This is the bone of a robot finger between its knuckle and its middle joint. Distances are from the knuckle axis, with the finger straight. The knuckle is a yoke 13.3 mm wide on a 3 mm pin. A servo's ball, 3.4 mm wide on a 2 mm shoulder screw, pushes with up to 322 N at 8.3 mm behind and 5.6 mm below the axis. The middle joint, 42 mm up, has a 2 mm pin and neighbouring cheeks 10.2 mm apart. Between the two runs a push link 2 mm thick, from a rocker 8.8 mm wide on the knuckle pin. A second link, 1.5 mm thick, is pinned 1.4 mm behind and 3.1 mm above the middle joint, beside the first. The finger carries 1 kg at 83.5 mm, bends 75 degrees here and 102 at the next joint, and has a soft pad in front, on a bonded steel floor 10.4 mm wide and 1 mm thick. Fingers stand 23.5 mm apart; 600 are needed a year.

The links decide the form: the bone has to be hollow. A channel 8.8 mm wide runs up it from the palm side, widened to 9.2 mm where the rocker turns, and leaves a closed back. The outside is an oval 18 mm wide, which keeps 5.5 mm between fingers.

At the knuckle, two cheeks of up to 2.25 mm straddle the yoke with 0.1 mm of play a side and hold the pressed pin. At the other end a tongue 10 mm wide has a 5.2 mm slot for both links, and its two 2.4 mm lugs take bushes.

Strength is ample in the body. 1 kg at 83.5 mm is 0.82 N m, but a stalled grip asks more: the servo's 322 N, up to 10 mm from the axis, is 3.2 N m, and two walls of 2.6 x 13.3 mm see about 21 MPa. The crank is worked harder: half of 322 N on 1 mm of a 2 mm shoulder is 80 MPa. That, and the pressed pin and bushes, call for 7075. It is milled and anodised, with a seat cut round the core for the bonded pad.

The part in build123d (millimetres):

```python
"""Long first segment."""

from functools import cache
from math import atan2, cos, hypot, pi, sin, sqrt
from build123d import *

PIN = 2
BIG_PIN_HOLE = 2.99
EYE = 2.04
BUSH = 3
CRANK_SCREW = (1.6, 3, 2, 6)
REAMER_LEAD = 0.6  # a reamed seat runs on past its shoulder
PLAY, LEAD_IN = 0.1, 0.3  # beside each lug; at the ends of pins and bushes and the mouths of their seats
SHORT = 36
LONG = 42
FIRST_W = 18
CROWN = 8
BELLY = -10.2
FULL = 2.6
LUG_IN = 4.5
LUG_OUT = 6.65
KNUCKLE_ROOF = 3.8
CRANK, CRANK_R, CRANK_SEAT = (8.3, -5.6), 2.3, -3.25  # its screw's head lies on the little finger's side
GREASE_HOLE = (-7, 6.6)  # a grease needle reaches the channel through here, for the push link's eye on the rocker
TONGUE_R, TONGUE_W, TONGUE_SLOT = 5.2, 10, 5.2
TIP_ANCHOR = (1.4, 3.1)
ROCKER_R = 10
CORE_W, CORE_Y, CORE_R = 14.4, -7.2, 2  # under the finger pad
PAD_START = {SHORT: 8.2, LONG: 9.8}
ROD_BALL = (4.4, 3.4, 2.9, 1.8)


def side(x):
    """Sketch plane (y, z) at x; it extrudes toward +x."""
    return Plane.YZ.offset(x)


def front(y):
    """Sketch plane (x, z) at y; it extrudes toward -y."""
    return Plane.XZ.offset(-y)


def level(z):
    return Plane.XY.offset(z)


def profile(*corners):
    """A polygon; a third number rounds that corner."""
    if sum(a[0] * b[1] - a[1] * b[0] for a, b in zip(corners, corners[1:] + corners[:1])) < 0:
        corners = corners[::-1]
    with BuildSketch() as sketch:
        Polygon(*[c[:2] for c in corners], align=None)
        for c in corners:
            if len(c) > 2 and c[2]:
                fillet(sketch.vertices().sort_by_distance((*c[:2], 0))[0], c[2])
    return sketch.sketch


def rect(u0, u1, v0, v1, r=0):
    return profile((u0, v0, r), (u1, v0, r), (u1, v1, r), (u0, v1, r))


def discs(d, *centres):
    with BuildSketch() as sketch:
        with Locations(*centres):
            Circle(d / 2)
    return sketch.sketch


def mouths(part, d, *planes):
    """The rims of the holes of one size, where they open in these planes."""
    rims = part.edges().filter_by(GeomType.CIRCLE).filter_by(lambda e: abs(e.radius - d / 2) < 0.001)
    return [e for e in rims if any(abs(p.to_local_coords(e @ 0.3).Z) + abs(p.to_local_coords(e.arc_center).Z) < 0.001 for p in planes)]


def lever(a, ra, b, rb):
    """Two circles and the tangents between them."""
    way, far = atan2(b[1] - a[1], b[0] - a[0]), hypot(b[0] - a[0], b[1] - a[1])
    off = atan2(sqrt(far ** 2 - (ra - rb) ** 2), ra - rb)
    on = lambda c, r, t: (c[0] + r * cos(way + t), c[1] + r * sin(way + t))
    with BuildSketch() as sketch:
        with BuildLine():
            Line(on(a, ra, -off), on(b, rb, -off))
            ThreePointArc(on(b, rb, -off), on(b, rb, 0), on(b, rb, off))
            Line(on(b, rb, off), on(a, ra, off))
            ThreePointArc(on(a, ra, off), on(a, ra, pi), on(a, ra, -off))
        make_face()
    return sketch.sketch


def oval(half, back, belly, widest, full=FULL):
    """The section of a finger: a superellipse."""
    points = []
    for k in range(28):
        t = 2 * pi * k / 28 - pi / 2
        r = (abs(cos(t)) ** full + abs(sin(t)) ** full) ** (-1 / full)
        points.append((half * r * cos(t), widest + r * sin(t) * (back - widest if sin(t) > 0 else widest - belly), 0))
    return Face(Wire([Edge.make_spline(points, periodic=True, parameters=list(range(29)))]))


def shifted(p, by):
    return p[0] + by[0], p[1] + by[1]


CUT, KEEP = Mode.SUBTRACT, Mode.INTERSECT


def tongue(at, neck):
    """The lug that a middle segment turns on, from the side."""
    y, z = at
    return discs(2 * TONGUE_R, at) + rect(y - 3.8, y + 2.6, z - neck, z)


def finger_pad_side(length):
    start = PAD_START[length]
    return profile((-11, start), (-2.5, start + 2.4, 3), (-1.2, start + 6.3), (-1.2, length), (-11, length))


def first_side(length):
    """The first segment's shell from the side: ears at the knuckle, and a chamfer that clears the middle segment's hoop."""
    return profile((9, -2), (2.5, -4.4, 4), (-4.2, -4.2, 3.5), (-6.4, 0.6, 1.2), (-4.6, 4.2, 1.6), (-11, 4.6), (-11, length - 13.2), (-6.2, length - 12.4), (-4, length - 10.2), (0.5, length - 7.9), (9, length - 7.6))


def finger_core():
    return rect(-CORE_W / 2, CORE_W / 2, CORE_Y, 5, CORE_R)


@cache
def make_first_segment(length):
    ears, (_, thread, _, shoulder) = LUG_OUT + PLAY, CRANK_SCREW
    with BuildPart() as first:
        extrude(level(-6) * oval(FIRST_W / 2, CROWN, BELLY, -0.5), length + 6, dir=(0, 0, 1))
        extrude(side(0) * first_side(length), 10, both=True, mode=KEEP)
        with BuildPart(mode=CUT):  # seat of the pad
            extrude(side(0) * finger_pad_side(length), 10, both=True)
            extrude(finger_core(), length + 1, mode=CUT)
        extrude(side(0) * tongue((0, length), 12), TONGUE_W / 2, both=True)
        extrude(side(CRANK_SEAT) * lever(CRANK, CRANK_R, (6.4, 0.4), 1.5), thread + shoulder)
        extrude(front(KNUCKLE_ROOF) * rect(-ears, ears, -12, 4.9, 1.85), 15, mode=CUT)  # room for the knuckle
        extrude(front(6.1) * rect(-4.4, 4.4, 2, length - 11, 2.1), 17, mode=CUT)
        extrude(front(6.1) * rect(-LUG_IN - PLAY, LUG_IN + PLAY, 2, ROCKER_R + 4, 2.1), 17, mode=CUT)  # room for the rocker
        extrude(front(6.1) * rect(-TONGUE_SLOT / 2, TONGUE_SLOT / 2, length - 14, length + 6), 17, mode=CUT)
        extrude(front(11) * rect(-ROD_BALL[1] / 2 - 0.05, ROD_BALL[1] / 2 + 0.05, -12, 0.8, 1.6), 11, mode=CUT)
        extrude(side(0) * (discs(BIG_PIN_HOLE, (0, 0)) + discs(BUSH, (0, length)) + discs(PIN, GREASE_HOLE)), 10, both=True, mode=CUT)
        extrude(side(CRANK_SEAT) * discs(PIN, CRANK), shoulder + REAMER_LEAD, mode=CUT)  # the screw's shoulder bears in both cheeks
        extrude(side(0) * discs(1.6, CRANK), 10, mode=CUT)  # M1.6
        extrude(side(0) * discs(EYE, shifted(TIP_ANCHOR, (0, length))), 6, both=True, mode=CUT)
        chamfer([*mouths(first, BUSH, side(TONGUE_W / 2), side(-TONGUE_W / 2)), *mouths(first, PIN, side(CRANK_SEAT))], LEAD_IN)
    return first.part


result = make_first_segment(LONG)
```
